- Body of a wrist wrap that carries a bend sensor, two vibrators and a sensor board.
- Wrist: round, radius 26.5 mm. Datum: the wrist's bending axis.
- Bend sensor, inside: a 55 mm strip. Its fixed end lies 26 mm from the axis on the hand's side. Its free tip lies 29 mm from the axis on the elbow's side and slides 28 mm either way.
- Four leads of 0.8 mm, on a 2.2 mm square grid, pass through the wall 40 mm from the axis on the elbow's side, opposite the wrap's opening.
- A separate tab with hook tape closes the opening and must grip the outer face. The closing pull is 8 N.
- The wrist bends 70° each way. Sweat, hand rinsing.
- 20 a year.

The sliding strip sets the length. On the elbow's side its tip reaches 29 + 28 = 57 mm from the axis, so the cuff goes to 60 mm. On the hand's side it ends at 28 mm, just past the strip's fixed end. Together that makes 88 mm.

I choose 3 mm neoprene with a loop face. It stretches with the wrist, and the hooks can grip it anywhere, so no separate loop patch is needed.

The piece is a plain strip, about 165 mm long at mid-thickness, cut flat and rolled. Closed, its inner radius is 25 mm, 1.5 mm less than the wrist's, which gives the grip. A 1 mm gap remains at the opening, so the edges do not overlap into a ridge.

One 6 mm hole lets the leads through. Their outer corners span about 3.9 mm, so they pass without rubbing.

CAD program (FreeCAD, mm):

```python
"""Cuff. x runs toward the hand from the edge on the elbow's side, so the wrist's bending axis lies at x = 60; the opening is at +z.

CUFF_FROM, CUFF_TO and WRIST_SENSOR_X count from the elbow, which is 284 mm from the wrist's axis.
"""

import math
import FreeCAD as App
import Part
from FreeCAD import Vector

LAMINATE = 3  # neoprene, with its loop face outside
PITCH = 2.54


def grid(x, y, across, up, pitch=PITCH):
    return [(x + pitch * i, y + pitch * j) for j in range(up) for i in range(across)]


def among(pads):
    return tuple((pads[0][k] + pads[-1][k]) / 2 for k in (0, 1))


CUFF_R, CUFF_FROM, CUFF_TO, CUFF_GAP = 28, 224, 312, 1
WIRE_HOLE = 6  # under the sensor board, and plugged by the resin that the board is bedded on
SENSOR_PITCH = 2.2
LOCAL_PADS = grid(-11.2, 3.2, 2, 2, SENSOR_PITCH)
WRIST_SENSOR_X, WRIST_SENSOR_AT = 254, 172


def bore_places(shape, places, hole):
    for place in places:
        bore = Part.makeCylinder(hole / 2, 4 * LAMINATE, Vector(0, 0, -2 * LAMINATE))
        shape = shape.cut(bore.transformed(place.toMatrix()))
    return shape


def cuff_hole():
    """Along and round the cuff's middle, under the wrist board's own leads."""
    x, y = among(LOCAL_PADS)
    return WRIST_SENSOR_X + x - CUFF_FROM, WRIST_SENSOR_AT + math.degrees(y / CUFF_R)


along, angle = cuff_hole()
inner_r = CUFF_R - LAMINATE

# the opening under the tab
outer_start = Vector(0, 0, CUFF_R)
outer_end = Vector(0, -CUFF_GAP, math.sqrt(CUFF_R**2 - CUFF_GAP**2))
inner_start = Vector(0, 0, inner_r)
inner_end = Vector(0, -CUFF_GAP, math.sqrt(inner_r**2 - CUFF_GAP**2))

profile = Part.Wire([
    Part.Arc(outer_start, Vector(0, 0, -CUFF_R), outer_end).toShape(),
    Part.LineSegment(outer_end, inner_end).toShape(),
    Part.Arc(inner_end, Vector(0, 0, -inner_r), inner_start).toShape(),
    Part.LineSegment(inner_start, outer_start).toShape(),
])
cuff = Part.Face(profile).extrude(Vector(CUFF_TO - CUFF_FROM, 0, 0))

turn = App.Placement(Vector(0, 0, 0), App.Rotation(Vector(1, 0, 0), -angle))
cuff = bore_places(cuff, [turn * App.Placement(Vector(along, 0, CUFF_R), App.Rotation())], WIRE_HOLE)

result = cuff
Part.show(result)
```
